Design the end plate that carries the cable-free end of a conveyor's drive pulley. It lies outside a side rail. Origin: pulley axis on the plate's inner face; x towards the nose, y up.

- Bearing 6002 (32 × 9 mm), starting 5 mm inboard. Its outer ring slides, with a wave washer 1.6 mm high behind it.
- The pulley's tube turns round the bearing: its 50 mm bore starts 4 mm inboard, and a plug closes it 17 mm inboard.
- Belt pull 610 N at the bearing, towards -x.
- Clamp bar in the rail: M6 threads at (-143, 16) and (-86.5, 16).
- Cross link against the inner face: M6 thread at (-37.5, 16), 4 mm pin standing out 4 mm at (-37.5, 3).
- A 6 mm dowel stands 3.3 mm past the inner face at (-122.5, -5) and fixes the plate's place along x. The plate must slide on lengthwise.
- Badge, 40.4 × 12.4 × 0.5 mm, outside at (-129, -17.5).
- Nothing above y = 31 or below y = -39; screw heads flush.
- 250 a year.

Bearing seat, stop and screw holes must agree in one piece, so the plate is milled from 6061-T6 and painted black. The bearing's pocket and the stop slot are masked, as paint would more than fill the pocket's 0.01 mm of play.

It is 6 mm thick. The bearing's pull acts 12.5 mm from the plate's middle plane: 610 × 12.5 = 7.6 N m. At the link screw about 48 mm of height remain, which gives 26 MPa.

A 44 mm hub stands 15 mm inward, 3 mm clear of the tube round it and 2 mm short of the tube's plug. Its 32.01 mm pocket is 11.6 mm deep, for the bearing and its washer, and lets the outer ring slide.

The stop is a slot 6.4 mm wide and 4 mm deep, open at the plate's inner end so that it slides over the dowel. The belt then pulls its closed end against the pin.

The nose has a 29 mm radius and stays below the belt. Countersinks hide the M6 heads, and a 1 mm recess holds the badge below the surface. A 0.8 mm chamfer round the inner face leads the plate over the rail. There is also a 34 × 7 mm through slot. Nothing at this end of the conveyor uses it: it passes the belt-tension key at the other end, whose plates are milled to the same pattern.

CAD program (FreeCAD, mm):

```python
"""Far drive plate."""

import math
import FreeCAD as App
import Part
from FreeCAD import Vector

PULLEY_X = 268.5
PULLEY_Z = 40
EDGE = 0.5  # lead-in on turned and milled edges
SLOT_Z = 56
RAIL_PIN_D = 6
RAIL_PIN_X = 146
RAIL_PIN_Z = 35
STOP_SLOT_W, STOP_SLOT_DEEP = 6.4, 4  # in a drive plate's inner face; the belt pulls its end onto the dowel
PLATE_T, PLATE_X, PLATE_Z = 6, 112, 4  # thickness, inner end, lower edge
NOSE_R, CHIN_ANGLE, CHIN_R, BACK_ANGLE = 29, 15, 20, 0.8  # the lower edge rises to the nose, and the upper edge falls a little from it
CORNER_R, PLATE_EDGE_R = 5, 1
PLATE_LEAD = 0.8  # chamfer round the inner face, which leads a plate over the rail's end
BAR_SCREWS_X, LINK_X = (125.5, 182), 231
HEAD_D, HEAD_SUNK = 12, 0.2  # DIN 7991 M6
KEY_SLOT_X, KEY_SLOT_L, KEY_SLOT_W = 207.5, 34, 7
BADGE_X, BADGE_Z, BADGE_L, BADGE_H, BADGE_R, BADGE_DEEP = 139.5, 22.5, 42, 14, 2.5, 1
HUB_D, HUB_H, HUB_FLOOR = 44, 15, 5  # inward hub that carries a pulley, and the floor of its pocket
DOWEL_Z = 43
DOWEL_HOLE, DOWEL_DEEP = 4.2, 4.5
IDLER_BEARING = (15, 32, 9)
POCKET_PLAY = 0.01
IDLER_POCKET_D = IDLER_BEARING[1] + POCKET_PLAY
IDLER_WAVE = (31.6, 26.4, 0.4, 1.6)
CLEAR = {3: 3.4, 4: 4.5, 5: 5.5, 6: 6.6}
SINK = {3: 6.9, 4: 9.2, 6: HEAD_D + 2 * HEAD_SUNK}  # countersinks


def on_plate(x, z):
    """Turns x from the conveyor's middle and z from the rail's lower edge into the plate's own frame, whose origin is the pulley's axis on the inner face."""
    return x - PULLEY_X, z - PULLEY_Z


PLATE_HOLES = [on_plate(x, SLOT_Z) for x in (*BAR_SCREWS_X, LINK_X)]


def edges_at(shape, z):
    """The edges whose centres lie at height z."""
    return [e for e in shape.Edges if abs(e.CenterOfMass.z - z) < 1e-4]


def plate_blank():
    (left, low), chin, back = on_plate(PLATE_X, PLATE_Z), math.radians(CHIN_ANGLE), math.radians(BACK_ANGLE)
    touch = Vector(NOSE_R * math.sin(chin), -NOSE_R * math.cos(chin), -PLATE_T)
    crown = Vector(-NOSE_R * math.sin(back), NOSE_R * math.cos(back), -PLATE_T)
    knee = Vector(touch.x - (touch.y - low) / math.tan(chin), low, -PLATE_T)
    top_left = Vector(left, crown.y + (left - crown.x) * math.tan(back), -PLATE_T)
    sides = Part.makePolygon([crown, top_left, Vector(left, low, -PLATE_T), knee, touch])
    nose = Part.Arc(touch, Vector(NOSE_R, 0, -PLATE_T), crown).toShape()
    blank = Part.Face(Part.Wire(sides.Edges + [nose])).extrude(Vector(0, 0, PLATE_T))

    upright = edges_at(blank, -PLATE_T / 2)
    blank = blank.makeFillet(CHIN_R, [e for e in upright if abs(e.CenterOfMass.x - knee.x) < 1e-4])
    upright = edges_at(blank, -PLATE_T / 2)
    return blank.makeFillet(CORNER_R, [e for e in upright if abs(e.CenterOfMass.x - left) < 1e-4])


def slot(x, y, length, width, depth):
    """A round-ended slot down from the inner face; x is its right end."""
    r = width / 2
    x1, x2 = x - length + r, x - r
    wire = Part.Wire([
        Part.LineSegment(Vector(x1, y - r, -depth), Vector(x2, y - r, -depth)).toShape(),
        Part.Arc(Vector(x2, y - r, -depth), Vector(x, y, -depth), Vector(x2, y + r, -depth)).toShape(),
        Part.LineSegment(Vector(x2, y + r, -depth), Vector(x1, y + r, -depth)).toShape(),
        Part.Arc(Vector(x1, y + r, -depth), Vector(x1 - r, y, -depth), Vector(x1, y - r, -depth)).toShape(),
    ])
    return Part.Face(wire).extrude(Vector(0, 0, depth))


def key_slot():
    x, y = on_plate(KEY_SLOT_X, SLOT_Z)
    return slot(x + KEY_SLOT_L / 2, y, KEY_SLOT_L, KEY_SLOT_W, PLATE_T)


def badge_recess():
    x, y = on_plate(BADGE_X, BADGE_Z)
    recess = Part.makeBox(BADGE_L, BADGE_H, BADGE_DEEP, Vector(x - BADGE_L / 2, y - BADGE_H / 2, -PLATE_T))
    return recess.makeFillet(BADGE_R, edges_at(recess, -PLATE_T + BADGE_DEEP / 2))


def stop_slot():
    """Open toward the plate's inner end, so that the plate slides on along the rail."""
    x, y = on_plate(RAIL_PIN_X + RAIL_PIN_D / 2, RAIL_PIN_Z)
    return slot(x, y, RAIL_PIN_X - PLATE_X + 2 * STOP_SLOT_W, STOP_SLOT_W, STOP_SLOT_DEEP)


def head_plate(hub_h=HUB_H):
    """The plate before its pocket and stop slot are cut; z points inward."""
    plate = plate_blank()
    plate = plate.makeFillet(PLATE_EDGE_R, edges_at(plate, -PLATE_T))
    plate = plate.makeChamfer(PLATE_LEAD, edges_at(plate, 0))
    plate = plate.fuse(Part.makeCylinder(HUB_D / 2, hub_h)).removeSplitter()
    plate = plate.cut(key_slot())
    plate = plate.cut(badge_recess())
    hole_r, sink_r = CLEAR[6] / 2, SINK[6] / 2
    for x, y in PLATE_HOLES:
        base = Vector(x, y, -PLATE_T)
        plate = plate.cut(Part.makeCylinder(hole_r, PLATE_T, base))
        plate = plate.cut(Part.makeCone(sink_r, hole_r, sink_r - hole_r, base))
    x, y = on_plate(LINK_X - LINK_X + BAR_SCREWS_X[1], DOWEL_Z) if False else on_plate(LINK_X, DOWEL_Z)
    return plate.cut(Part.makeCylinder(DOWEL_HOLE / 2, DOWEL_DEEP, Vector(x, y, -DOWEL_DEEP)))


def far_plate():
    """The bearing's pocket is deeper by the wave washer."""
    floor = HUB_FLOOR - IDLER_WAVE[3]
    pocket = Part.makeCylinder(IDLER_POCKET_D / 2, HUB_H - floor, Vector(0, 0, floor))
    plate = head_plate().cut(pocket)
    return plate.makeChamfer(EDGE, edges_at(plate, HUB_H))


result = far_plate().cut(stop_slot()).removeSplitter()
Part.show(result)
```
